A fitting closes the end of a hollow wing or pylon and joins it to the next unit, a nacelle or a junction.

- Datum: mating face at y = 0, panel toward -y; z upward, panel's leading edge at 494.
- Panel: ends at y -7; outside chord 141 there, and 0.3 more for each mm inward over the first 80; thickness 22, skins 0.5. Cross pins of 2 mm at y -28, z 478, 438 and 376.
- Carbon tubes pass right through: 16 mm at z 455, 10 mm at z 403.
- Neighbour: M4 screws arrive at z 478 and 362. At pylon ends an M3 screw also goes outward at z 346. The flat face is up to 70 wide on the nacelle and 67 on the junction. On the nacelle's face two M3 screw heads, 5.7 across, stand 1.7 proud at z 343.5, 16 to either side of the middle.
- Connector at z 428: flange 12.5 x 30.8, seated 4.2 deep; back 9.4 x 17 x 7; floats 0.8 each way; screws 12.5 above and below.
- Load: 76 N sideways (a 2.4 kg nacelle at 2 g, plus thrust swung by 20°) and 84 N of thrust along the chord, both 72 out from the face. The thrust passes through z 595.
- Outdoors; 80 a year.

Bores, a stepped connector pocket and a close-fitting plug meet in one small body. Sintered PA12 makes all of it in one piece, and 80 a year would not repay a mould. It prints flange down, so the tube bores stand upright and stay round.

- The plug reaches 28 into the panel and leaves 0.3 to the skins for adhesive at the panel's end. It does not follow the panel's growing chord, so at its inner end the gap is about 0.1 near the nose and 1.5 near the tail. The adhesive must be a filled epoxy that bridges this. Tube bores are 0.3 over size, also for adhesive.
- The flange is 7 thick and up to about 64 wide, much wider than the panel. The sideways 76 N tips the joint with 76 × 72 = 5,500 N mm. At a half width of 32, that asks about 171 N of the screws, before the tubes help. The swung thrust, 29 N, also passes 166 above the middle between the tubes and twists the joint with 29 × 166 = 4,800 N mm. The tubes, 52 apart, take that as a couple of about 92 N.
- Holes of 5 mm take heat-set M4 inserts, in a spine 22 wide.
- Beside the spine the flange is pocketed 5 deep, which also makes room for the nacelle's two screw heads, and three pockets lighten the plug. The middle one also lets the cable through to the connector.
- The connector's pockets are 2 mm over size in width and height, so that it can float.

CAD program (CadQuery, mm):

```python
"""Tip fitting. Closes a wingtip or a pylon's end. Its flange mates at y = 0, and its plug lies toward -y."""

import cadquery as cq

WALL = 2
BOND = 0.15  # bond line
LEAD_IN = 0.6
CLEAR_M3 = 3.4
PILOT_22 = 1.7
INSERT_M4 = (5, 6)
# Foils: nose, chord, thick, edge
WING = (494, 165, 22, 1.2)
WING_TIP = (494, 141, 22, 1.2)
SKIN = 0.5
SPARS = [(455, 16, 1), (403, 10, 1)]  # height, diameter, wall
WAY_Z = 428
PIN_HOLE = 2.1
TIP_PINS = [(478, 18), (438, 22), (376, 10)]  # height, length
TIP_PIN_IN = 21
FLANGE_T, FLANGE_Z, FLANGE_IN = 7, (338, 497), 6
PLUG_LONG, PLUG_GAP = 28, 0.3
JOINT_SCREWS_Z = (478, 362)
DSUB_FLANGE = (12.5, 30.8, 1)
DSUB_BACK = (9.4, 17, 7)
DSUB_APART = 6.4
DSUB_FLOAT = 0.8
DSUB_SCREWS = (-12.5, 12.5)
JUNCTION = (522, 298, 76, 3)
FLANGE_HOLES = [(22 * s, z) for z in (428, 392) for s in (-1, 1)]
FLANGE_HOLE = 2.5
CAP_SCREW_Z = 346
FLANGE_SPOT = 1  # the spot face of the screw at a pylon flange's tail
DSUB_SEAT = DSUB_APART / 2 + DSUB_FLANGE[2]
DSUB_DEEP = DSUB_SEAT + DSUB_BACK[2]


def across_y(y):
    """The workplane on which X is x and Y is the height; it extrudes toward -y."""
    return cq.Workplane("XZ", origin=(0, y, 0))


def window(y, wide, z, r, deep):
    """A block between two heights, with round corners."""
    return across_y(y).center(0, (z[0] + z[1]) / 2).rect(wide, z[1] - z[0]).extrude(deep).edges("|Y").fillet(r)


def foil_point(foil, u, inset=0):
    """Half thickness and height where the square root of the chord's share is u, inset square to the surface."""
    nose, chord, thick, edge = foil

    def surface(v):
        half = 5 * thick * (0.2969 * v - 0.126 * v**2 - 0.3516 * v**4 + 0.2843 * v**6 - 0.1036 * v**8)
        return cq.Vector(half + edge / 2 * v**4, nose - chord * v**2)

    way = (surface(u + 1e-6) - surface(u - 1e-6)).normalized()
    return surface(u) + cq.Vector(way.y, -way.x) * inset


def foil_u(foil, inset, reached, low=0.0):
    """The first u at which the surface has reached a place."""
    high = 1.0
    for _ in range(40):
        u = (low + high) / 2
        low, high = (low, u) if reached(foil_point(foil, u, inset)) else (u, high)
    return high


def foil_outline(y, foil, inset=0, top=None, bottom=None, least=0.4):
    """A foil from the nose or a height down to a height, or to where its half thickness is least."""
    first = 0 if top is None else foil_u(foil, inset, lambda p: p.y <= top)
    last = foil_u(foil, inset, lambda p: p.x <= least, 0.5) if bottom is None else foil_u(foil, inset, lambda p: p.y <= bottom)
    step = (last - first) / 12
    right = [foil_point(foil, first + k * step, inset) for k in range(13)]
    ways = [(foil_point(foil, u + 1e-4, inset) - foil_point(foil, u - 1e-4, inset)) * (step / 2e-4) for u in (first, last)]
    left = [(-p.x, p.y) for p in reversed(right)]
    left_ways = [(w.x, -w.y) for w in reversed(ways)]
    knots = list(range(13))
    return (
        across_y(y)
        .spline([(p.x, p.y) for p in right], tangents=[(w.x, w.y) for w in ways], parameters=knots, scale=False)
        .lineTo(*left[0])
        .spline(left, tangents=left_ways, parameters=knots, scale=False)
        .close()
    )


def shrunk(foil, by):
    nose, chord, thick, edge = foil
    return nose - by, chord - 2 * by, thick - 2 * by, edge


end = -FLANGE_T - PLUG_LONG
plug_in = SKIN + PLUG_GAP

flange = foil_outline(0, JUNCTION, FLANGE_IN, FLANGE_Z[1], FLANGE_Z[0]).extrude(FLANGE_T)
plug = foil_outline(-FLANGE_T, WING_TIP, plug_in, least=1).extrude(PLUG_LONG - 1)
plug_end = cq.Solid.makeLoft(
    [
        foil_outline(end, shrunk(WING_TIP, LEAD_IN), plug_in, least=1).val(),
        foil_outline(end + 1, WING_TIP, plug_in, least=1).val(),
    ],
    True,
)
part = flange.union(plug).union(cq.Workplane(obj=plug_end))

# Pockets lighten the flange and the plug; the flange's also clear the nacelle's screw heads
rib = across_y(0).center(0, sum(FLANGE_Z) / 2).rect(22, FLANGE_Z[1] - FLANGE_Z[0]).extrude(FLANGE_T)
part = part.cut(
    foil_outline(0, JUNCTION, FLANGE_IN + WALL, FLANGE_Z[1] - WALL, FLANGE_Z[0] + WALL).extrude(FLANGE_T - WALL).cut(rib)
)
part = part.cut(across_y(0).pushPoints(FLANGE_HOLES).circle(FLANGE_HOLE / 2).extrude(FLANGE_T))
part = part.cut(across_y(0).center(0, CAP_SCREW_Z).circle(CLEAR_M3 / 2).extrude(FLANGE_T))
part = part.cut(across_y(FLANGE_SPOT - FLANGE_T).center(0, CAP_SCREW_Z).circle(6.4 / 2).extrude(FLANGE_SPOT))
for wide, z in ((11, (466, 474)), (13, (412, 438)), (6, (381, 395))):
    part = part.cut(window(-14, wide, z, 2, -14 - end))

# Spar holes, with a lead-in at the mouth
for z, d, _ in SPARS:
    r, lead = d / 2 + BOND, 0.3
    part = part.cut(
        cq.Workplane("XY", origin=(0, 0, z))
        .polyline([(0, end), (r + lead, end), (r, end + lead), (r, 1), (0, 1)])
        .close()
        .revolve(360, (0, 0), (0, 1))
    )

# The seat of a DE-9 connector, with room for the socket to float
room = 2 * (DSUB_FLOAT + 0.2)
for (wide, high, _), deep in ((DSUB_FLANGE, DSUB_SEAT), (DSUB_BACK, DSUB_DEEP + 3)):
    half = (high + room) / 2
    part = part.cut(window(0, wide + room, (WAY_Z - half, WAY_Z + half), 1, deep))
part = part.cut(across_y(-DSUB_SEAT).pushPoints([(0, WAY_Z + z) for z in DSUB_SCREWS]).circle(PILOT_22 / 2).extrude(7))

for z in JOINT_SCREWS_Z:
    part = part.cut(across_y(0).center(0, z).circle(INSERT_M4[0] / 2).extrude(FLANGE_T - 0.5 + 4 * (z > WAY_Z)))
part = part.cut(
    cq.Workplane("YZ")
    .pushPoints([(-FLANGE_T - TIP_PIN_IN, z) for z, _ in TIP_PINS])
    .circle(PIN_HOLE / 2)
    .extrude(WING[2], both=True)
)

result = part
```
